- Closes the rear of a servo motor over its encoder and carries the encoder's receptacle.
- Datum: the seating plane on a flat gasket, centred on the shaft axis; heights run away from the motor.
- Fixing points: four M3 threads on a 90 mm circle at 45°.
- Gasket line to cover: a 1 mm bead on a 73.5 mm circle, from which two straight runs 33.5 mm apart lead out and are joined 59 mm from the axis.
- Receptacle: axis 18.5 mm high, pointing sideways, seat 63 mm from the shaft axis. Flange 38 mm square, M3 holes 29.4 mm apart, rear body 28 mm across.
- Encoder inside: 31.5 mm radius near the seat; its wires reach 33 mm high.
- Heat: the encoder's 0.5 W plus what leaks from the motor.
- Coolant spray and brief immersion. Yearly need: 6,000.

The receptacle's 38 mm flange sets the height: 37.5 mm, which also clears the wires by 2 mm under a 2.5 mm back wall.

A380 die casting suits a thin cup with fins and a side neck at this volume. The cup's walls run from 2.4 mm at the rim to about 2.9 mm at the back, because the core has more draft than the outside. The neck's side walls are bevelled to 2.2 mm at the seat and reach about 3.9 mm at the back. Seven fins on each of three sides add cooling surface. They are 2 mm thick at the tip and thicken toward the rim, so the die opens along the axis. A slide forms the neck's bore.

The neck's end wall is 7.5 mm thick, so the four M3 receptacle threads stay blind and can't leak.

Four ears take the M3 screws. Their heads sink 4 mm, leaving 3 mm of metal beneath. That is thin, so the screws must be tightened lightly and crosswise.

The part in CadQuery (millimetres):

```python
"""Encoder cover, drawn back down: z = 0 on its back, z runs toward the motor, and the seating plane is at z = 37.5."""

from math import cos, radians, sin, tan
import cadquery as cq

COVER_H = 37.5
STOCK = 0.5  # on the machined faces of die castings
RIM_D, RIM_T, CUP_D, CUP_WALL, COVER_DRAFT = 88, 3, 72, 2.5, 0.9
COVER_FINS, COVER_FIN_TIP, COVER_FIN_ROOT, MIDDLE_FIN_ROOT = (9.6, 16.6, 23.5), 2, 3.1, 3.8
COVER_PCD, COVER_EAR_D, COVER_EAR_H = 90, 9.2, 7
NECK_W, NECK_END, NECK_SHOULDER, NECK_TOP_W, NECK_BEVEL_FROM, NECK_BLEND = 38, 63, 32.5, 35.6, 42, 1
COVER_SINK, NECK_BORE, NECK_END_WALL, NECK_INSIDE = 4, 29, 7.5, 31.4
SIGNAL_SHELL = (38, 29.4, 31.75, 28)
Z_SIGNAL = 19
THREADS = {2.5: (0.45, 2.05, 2.7), 3: (0.5, 2.5, 3.4), 4: (0.7, 3.3, 4.5), 5: (0.8, 4.2, 5.5), 6: (1, 5, 6.6), 8: (1.25, 6.8, 9)}
SHORT_THREAD = 5.5


def polar(r, angle):
    return r * cos(radians(angle)), r * sin(radians(angle))


def ring_of(r, count, start=0):
    return [polar(r, start + 360 * k / count) for k in range(count)]


def square_of(a, b):
    return [(a / 2, b / 2), (-a / 2, b / 2), (-a / 2, -b / 2), (a / 2, -b / 2)]


COVER_SPOTS = ring_of(COVER_PCD / 2, 4, 45)
SIGNAL_SPOTS = square_of(SIGNAL_SHELL[1], SIGNAL_SHELL[1])


def drafted(sketch, z_from, depth, draft, floor_radius):
    """A boss or pocket that narrows downward from its sketch, with its far edges rounded."""
    return (
        cq.Workplane(cq.Plane((0, 0, z_from), (1, 0, 0), (0, 0, -1)))
        .placeSketch(sketch)
        .extrude(depth, taper=draft)
        .faces("<Z").edges().fillet(floor_radius)
    )


def turned(points):
    """An (r, z) outline, revolved about Z."""
    return cq.Workplane("XZ").polyline(points).close().revolve(360, (0, 0), (0, 1))


def pin(d, z_from, z_to, draft):
    """A drafted round boss or cored hole, d across at z_to and wider toward z_from."""
    wide = d / 2 + abs(z_to - z_from) * tan(radians(draft))
    return turned([(0, z_from), (wide, z_from), (d / 2, z_to), (0, z_to)])


def drill_depth(d, thread):
    return round(thread + (3 if d > 3 else 2) * THREADS[d][0], 1)


def tapped(d, thread, point=140):
    """A tapped hole down from z = 0 with its mouth chamfered; it ends in the drill's point."""
    core, depth = THREADS[d][1] / 2, drill_depth(d, thread)
    end = [(core, -thread), (core, -depth), (0, -depth - core / tan(radians(point / 2)))]
    return turned([(0, 0), (d / 2 + 0.25, 0), (d / 2, -0.25), (d / 2, -thread), *end])


def placed(tool, spots, plane="XY"):
    """Copies of a solid at each of the spots on a plane."""
    return cq.Workplane(plane).pushPoints(spots).eachpoint(lambda loc: tool.val().moved(loc), True)


COVER_LEAN = tan(radians(COVER_DRAFT))
NECK_FACE = cq.Plane(origin=(-NECK_END, 0, Z_SIGNAL), xDir=(0, 0, 1), normal=(-1, 0, 0))


def fin_gaps():
    """The gaps between the fins of one side, seen square on; the outer two open into the corners."""
    fins = [(-x, COVER_FIN_ROOT) for x in COVER_FINS[::-1]] + [(0, MIDDLE_FIN_ROOT)] + [(x, COVER_FIN_ROOT) for x in COVER_FINS]
    top = COVER_H - RIM_T
    gaps = []
    for (a, wa), (b, wb) in zip([(-RIM_D, 2)] + fins, fins + [(RIM_D, 2)]):
        start = (a + COVER_FIN_TIP / 2, 0)
        points = [start, (b - COVER_FIN_TIP / 2, 0), (b - wb / 2, top), (a + wa / 2, top), start]
        gaps.append(cq.Sketch().polygon(points).vertices(">Y").fillet(1.5))
    return gaps


def cup_outline(radius, length, width, blend):
    """A circle with a neck toward -x, its corners short of the neck's end face rounded."""
    return (
        cq.Sketch()
        .circle(radius)
        .push([(-length / 2, 0)])
        .rect(length, width)
        .reset()
        .clean()
        .vertices(cq.selectors.BoxSelector((-NECK_END, -RIM_D, -1), (0, RIM_D, 1)))
        .fillet(blend)
    )


def cover_room():
    top = COVER_H + STOCK
    mouth = cup_outline(CUP_D / 2 + top * COVER_LEAN - CUP_WALL + 0.1, NECK_END - NECK_END_WALL, NECK_INSIDE, 3)
    return drafted(mouth, top, top - CUP_WALL, 1.7, 1.5)


def neck_bore():
    return placed(pin(NECK_BORE, 0, -NECK_END_WALL - 2, 3.2), [(0, 0)], NECK_FACE)


def cover_casting():
    top, gaps, half = COVER_H + STOCK, fin_gaps(), NECK_W / 2
    casting = pin(RIM_D - 2 * COVER_H * COVER_LEAN, top, 0, COVER_DRAFT)

    side_gaps = cq.Workplane("XZ", origin=(0, -CUP_D / 4, 0)).placeSketch(*gaps[1:-1]).extrude(RIM_D)
    for turn in (0, 90, 180):
        casting = casting.cut(side_gaps.rotate((0, 0, 0), (0, 0, 1), turn))
    casting = casting.cut(cq.Workplane("XZ").placeSketch(gaps[0]).extrude(RIM_D, both=True))
    corner = (
        cq.Workplane("XZ").placeSketch(gaps[-1]).extrude(-(RIM_D / 2 + 5))
        .intersect(cq.Workplane("YZ").placeSketch(gaps[-1]).extrude(RIM_D / 2 + 5))
    )
    casting = casting.cut(corner).cut(corner.mirror("XZ"))

    cup = cup_outline(
        CUP_D / 2 + top * COVER_LEAN, NECK_END + 5, NECK_W + 2 * (top - NECK_SHOULDER) * COVER_LEAN, NECK_BLEND
    )
    casting = casting.union(drafted(cup, top, top, COVER_DRAFT, 2))
    casting = casting.cut(cq.Workplane("XY").box(20, 2 * RIM_D, 4 * RIM_D).translate((-NECK_END - 10, 0, 0)))
    for side in (-1, 1):
        bevel = [(side * half, NECK_SHOULDER), (side * (half + 2), NECK_SHOULDER), (side * (half + 2), top), (side * NECK_TOP_W / 2, top)]
        casting = casting.cut(
            cq.Workplane("YZ", origin=(-NECK_BEVEL_FROM, 0, 0)).polyline(bevel).close().extrude(-NECK_END)
        )

    ear = pin(COVER_EAR_D - 0.5, top, COVER_H - COVER_EAR_H, 2)
    sink = pin(5.8, COVER_H - COVER_EAR_H, COVER_H - COVER_EAR_H + COVER_SINK, 4.8)
    casting = casting.union(placed(ear, COVER_SPOTS)).cut(placed(sink, COVER_SPOTS))
    return casting.cut(cover_room()).cut(neck_bore())


stock = cq.Workplane("XY", origin=(0, 0, COVER_H)).rect(4 * RIM_D, 4 * RIM_D).extrude(10)
screw_holes = cq.Workplane("XY").pushPoints(COVER_SPOTS).circle(THREADS[3][2] / 2).extrude(COVER_H + 1)

cover = (
    cover_casting()
    .cut(stock)
    .cut(screw_holes)
    .cut(placed(tapped(3, SHORT_THREAD), SIGNAL_SPOTS, NECK_FACE))
)

result = cover
```
